Dirt drawn up through a slot in the floor of a pool cleaner must not fall back when the pump stops, so a non-return valve is needed over each slot, 100,000 a year in all. From the middle one of three 4.1 mm holes, spaced 40 mm apart in a flat seat 2.5 mm thick, the slot's centre lies 9 mm to one side; it is 92 mm long, parallel to the row, and 9 mm wide, and 44 mm of height is free above the seat. About 22 l/min of chlorinated water with sand and leaves should lift the valve to as much as 50 degrees, and it must close by itself.

A flap that is its own hinge has no pin for sand to jam. Silicone stays supple in chlorinated water, and the flap is moulded flat, so its own rubber springs it shut and no separate spring is needed. Its weight helps little: under water the moving part weighs about 0.3 g, which at a lever of 7 mm bends the hinge by only some 0.2 degrees.

It is 100 × 22 mm and 1.5 mm thick, and overlaps the slot by 4 mm at both ends and along the free edge. A groove across the top, 3.5 mm from the row of pegs, leaves 0.7 mm of rubber. The flap bends there, just short of the slot, while the rest stays fairly flat.

As drawn, this hinge is too stiff for the full opening. It takes about 0.1 N mm per degree, so 5 N mm at 50 degrees. At 22 l/min the water rises through the slot at 0.44 m/s and pushes with about 0.16 N, 5.5 mm from the groove, which gives only 0.9 N mm; the flap opens, but stops well short of 50 degrees. The groove must get a flat floor 2 mm wide, on the same centre line, and leave 0.4 mm of rubber. That takes about 0.01 N mm per degree, or 0.5 N mm at 50 degrees, and still springs the flap shut, with its weight to help.

Three pegs moulded on its underside snap through the holes. Their shanks are 4 mm and their heads 5.4 mm, with a tapered end to start them by hand. The piece is pressed from a charge, and the heads strip out of the mould because the rubber gives; no slides are needed.

CAD program (build123d, mm):

```python
"""Inlet flap."""

import functools
import math
from build123d import *

WALL = 2.5
DRAFT = 1
INLET_L = 100
PEG_D = 4
PEG_HEAD = 5.4
VALVE_PEG_Y, VALVE_PEGS, VALVE_PITCH = 79.5, 3, 40
VALVE_W, VALVE_T, VALVE_ROOT_Y = 22, 1.5, 83
SUB = Mode.SUBTRACT


def lean(height, angle=DRAFT):
    return height * math.tan(math.radians(angle))


def outline(*corners):
    """A polygon; a third number rounds that corner."""
    turn = sum(a[0] * b[1] - a[1] * b[0] for a, b in zip(corners, corners[1:] + corners[:1]))
    with BuildSketch() as sketch:
        Polygon(*[corner[:2] for corner in corners[::1 if turn > 0 else -1]], align=None)
        for u, v, *radius in corners:
            if radius:
                fillet(sketch.vertices().sort_by_distance((u, v, 0))[0], radius[0])
    return sketch.sketch


def patch(u0, u1, v0, v1, *radius):
    return outline((u0, v0, *radius), (u1, v0, *radius), (u1, v1, *radius), (u0, v1, *radius))


def drafted(shape, start, end, angle=DRAFT, plane=Plane.XY):
    """The shape drawn from start to end along the plane's normal, narrowing on its way."""
    with BuildPart() as body:
        extrude(shape, abs(end - start), dir=(0, 0, 1))
        if angle:
            draft(body.faces() - body.faces().filter_by(Plane.XY), Plane.XY, angle)
    return plane.offset(start).location * (body.part if end > start else body.part.mirror(Plane.XY))


def prism(shape, start, end, plane=Plane.XY):
    return drafted(shape, start, end, 0, plane)


def turned(*corners):
    """A profile of radii and heights, turned about Z."""
    with BuildPart() as body:
        with BuildSketch(Plane.XZ):
            add(outline(*corners))
        revolve(axis=Axis.Z)
    return body.part


def pin(d, start, end, angle=0, at=(0, 0), plane=Plane.XY):
    """A round pin or boss, d across at start; a positive angle narrows it toward end."""
    return plane.location * Pos(*at) * turned((0, start), (d / 2, start), (d / 2 - lean(abs(end - start), angle), end), (0, end))


def rubber_peg(way):
    """It snaps through a hole in the seat."""
    return turned((0, 0), (PEG_D / 2, 0), (PEG_D / 2, way * WALL), (PEG_HEAD / 2, way * WALL), (PEG_HEAD / 2, way * (WALL + 0.6)), (1.2, way * (WALL + 3.5)), (0, way * (WALL + 3.5)))


@functools.cache
def make_inlet_flap():
    """Its origin lies at its middle peg, on its seat."""
    with BuildPart() as flap:
        add(prism(patch(-INLET_L / 2, INLET_L / 2, -4.5, VALVE_W - 4.5, 3), 0, VALVE_T))
        add(pin(1.6, -INLET_L, INLET_L, at=(VALVE_ROOT_Y - VALVE_PEG_Y, VALVE_T), plane=Plane.YZ), mode=SUB)  # it bends along this groove
        with GridLocations(VALVE_PITCH, 0, VALVE_PEGS, 1):
            add(rubber_peg(-1))
    return flap.part


result = make_inlet_flap()
```
